The left upper arm of a child-friendly robot is a shell, open toward the torso, with a metal link inside. Design the piece that closes it; 30 are needed each year.

Measure from the shoulder axis along the arm, and in depth from the arm's torso-side face.
- The shell's inner wall has 54.5 mm radius at the shoulder and 34.5 mm at the elbow, 180 mm away, joined by smooth curves: the front bulges at 477.5 mm radius, and the rear is hollow at 562.5 mm. The wall is 2.5 mm thick. It is cut away from 136 mm along the front, round the elbow's end, to 54 degrees rearward of the arm's line, seen from the elbow axis. There this piece completes the outer outline, of 37 mm radius at the elbow; behind the elbow the wall stays.
- In the front of the shell, above the elbow, is a crook for fingers. Its upper wall faces the elbow at 136 mm along, and its floor lies 17.5 mm in front of the arm's line; both start 3.3 mm deep.
- The link's near face is 23.5 mm deep; the link is 3 mm thick, and the shell's bosses start behind it.
- Four places for 3.5 mm tapping screws with 6.6 mm heads, measured along the arm and toward its front: (48, 30), (48, -24), (112, 27), (112, -17).
- A 46 mm shaft flange turns with the arm at the shoulder, and passes through to the link when the arm is fitted. The shaft's housing, 40 mm across, then stands in the opening and doesn't turn.
- The forearm swings past the elbow end, 6 mm deep.
- Nothing may stand proud toward the torso.

Nothing may stand proud toward the torso, so this face is flat, with every screw head sunk. A powder-printed PA12 plate, 3 mm thick, does that and follows the arm's curved outline with a 0.3 mm gap to the shell.

Four hollow pillars, 12 mm across, reach down to the link. Each has an 8 mm well that is 21 mm deep, with a 2.5 mm floor on the link. One screw in each well clamps cover, link and shell together, so the arm needs no second set of fasteners and a short screw is enough.

At the elbow the cover widens to the full outer outline and thickens to 5.3 mm. That closes the end where the shell is cut away, and leaves 0.7 mm to the forearm as it turns. But this end reaches about 100 mm past the last pillars and rests on nothing, and with a plain plate a push of about 1 N at its tip closes the gap, so that the cover rubs on the forearm. So two ribs, 2.5 mm thick and 12 mm deep, run under the plate from those pillars to the thick end, and stop there, short of the forearm. The front one runs aslant, to clear the crook's walls by over 1 mm. It then takes about 4 N at the tip and about 10 N at the elbow axis, and the cover still rubs under a harder push. A 48 mm hole passes the shaft's flange with 1 mm all round, and leaves 4 mm round the housing. The piece is filled and painted to match the shell.

The part in FreeCAD (millimetres):

```python
"""Left arm cover, made as the right one and mirrored. x runs down the arm from the shoulder axis, and y to the front; the face toward the torso lies on z = 0, and depth runs toward -z."""

import math
import FreeCAD as App
import Part
from FreeCAD import Vector


def sin(degrees):
    return math.sin(math.radians(degrees))


def cos(degrees):
    return math.cos(math.radians(degrees))


def around(radius, *angles):
    return [(radius * cos(a), radius * sin(a)) for a in angles]


SHEET = 3  # brackets and plates
PRINT_WALL = 2.5  # printed covers
SEAM = 0.3  # between neighbouring covers
CLEAR = {2.2: 2.7, 2.9: 3.4, 3: 3.4, 3.5: 4, 4: 4.5, 5: 5.5, 6: 6.6, 8: 9}  # clearance holes
SHAFT_FLANGE_D = 46
UPPER_ARM = 180
ARM_X = 198
ARM_W = 64
ARM_OUTLINE = (57, 37, UPPER_ARM, 480, -560)  # radius at each joint, length, radius of the front and of the hollow rear edge
LINK_X = 221.5
ARM_SCREWS = [(48, 30), (48, -24), (112, 27), (112, -17)]
FOREARM = 165
FOREARM_X = 228
FOREARM_W = 48
FOREARM_OUTLINE = (33.5, 23, FOREARM, -1400, -700)
ELBOW_PLAY = 0.7
WRAP_END = 306
CROOK, CROOK_FLOOR = 44, 17.5  # the crook's upper wall and floor, from the axis: 12 is left for a finger when the elbow is fully bent
RIB_H, RIB_ENDS = 12, [(150, 0), (155, -17)]  # height under the cover's plate, and where the ribs from the last two pillars aim


def pins(places, d, z0, z1):
    """Round bosses or holes from z0 to z1, at places on a plane."""
    return [Part.makeCylinder(d / 2, z1 - z0, Vector(x, y, z0)) for x, y in places]


def limb(r1, r2, length, upper, lower):
    """Two round ends along x, joined by tangent arcs; a negative radius is hollow."""
    def tangent(radius, side):
        d1, d2 = abs(radius - r1), abs(radius - r2)
        x = (d1 * d1 - d2 * d2 + length * length) / (2 * length)
        centre = Vector(x, -side * math.copysign(math.sqrt(d1 * d1 - x * x), radius), 0)
        return [centre + (Vector(u, 0, 0) - centre).normalize() * abs(radius) for u in (0, length / 2, length)]

    top, low = tangent(upper, 1), tangent(lower, -1)
    arcs = [
        Part.Arc(low[0], low[1], low[2]),
        Part.Arc(low[2], Vector(length + r2, 0, 0), top[2]),
        Part.Arc(top[2], top[1], top[0]),
        Part.Arc(top[0], Vector(-r1, 0, 0), low[0]),
    ]
    return Part.Face(Part.Wire([arc.toShape() for arc in arcs]))


HUB_R = FOREARM_OUTLINE[0]


def arm_outline(inset=0):
    r1, r2, length, upper, lower = ARM_OUTLINE
    return limb(r1 - inset, r2 - inset, length, upper - inset, lower - inset)


def elbow_gap():
    """What the forearm sweeps, and the crook in front of it, in the plane of the upper arm."""
    radius, wall = HUB_R + 1, HUB_R + 0.5
    start = (-wall, math.sqrt(radius**2 - wall**2))
    middle, end = around(radius, 240, WRAP_END)
    corners = [end, *around(80, WRAP_END), (80, 80), (-CROOK, 80), (-CROOK, CROOK_FLOOR), (-wall, CROOK_FLOOR), start]
    arc = Part.Arc(*[Vector(UPPER_ARM + x, y, 0) for x, y in (start, middle, end)])
    lines = Part.makePolygon([Vector(UPPER_ARM + x, y, 0) for x, y in corners])
    return Part.Face(Part.Wire([arc.toShape()] + lines.Edges))


def cover_ribs(gap):
    """They stiffen the cover's overhang: from the last two pillars, past the crook's walls, to the edge of the thick end."""
    ribs = []
    for (x, y), (u, v) in zip(ARM_SCREWS[2:], RIB_ENDS):
        rib = Part.makeBox(math.hypot(u - x, v - y), PRINT_WALL, SHEET + RIB_H - 1, Vector(0, -PRINT_WALL / 2, 1))
        rib.rotate(Vector(0, 0, 0), Vector(0, 0, 1), math.degrees(math.atan2(v - y, u - x)))
        rib.translate(Vector(x, y, 0))
        ribs.append(rib.cut(gap))  # the forearm turns here
    return ribs


COVER_SEAT = LINK_X - ARM_X - PRINT_WALL


def make_right_arm_cover():
    """Closes the arm toward the torso; its screws clamp cover, link and shell together."""
    gap = elbow_gap().makeOffset2D(-SEAM).extrude(Vector(0, 0, SHEET + RIB_H))
    plate = arm_outline(PRINT_WALL + SEAM).extrude(Vector(0, 0, SHEET))
    thick_end = arm_outline().extrude(Vector(0, 0, FOREARM_X - FOREARM_W / 2 - ELBOW_PLAY - ARM_X)).common(gap)
    pillars = pins(ARM_SCREWS, 12, 1, LINK_X - ARM_X)
    cover = plate.fuse([thick_end] + pillars + cover_ribs(gap)).removeSplitter()

    holes = pins(ARM_SCREWS, 8, 0, COVER_SEAT)
    holes += pins(ARM_SCREWS, CLEAR[3.5], 0, ARM_W)
    holes += pins([(0, 0)], SHAFT_FLANGE_D + 2, 0, SHEET)
    for hole in holes:
        cover = cover.cut(hole)
    return cover.removeSplitter()


part = make_right_arm_cover()

result = part.mirror(Vector(0, 0, 0), Vector(0, 0, 1))
Part.show(result)
```
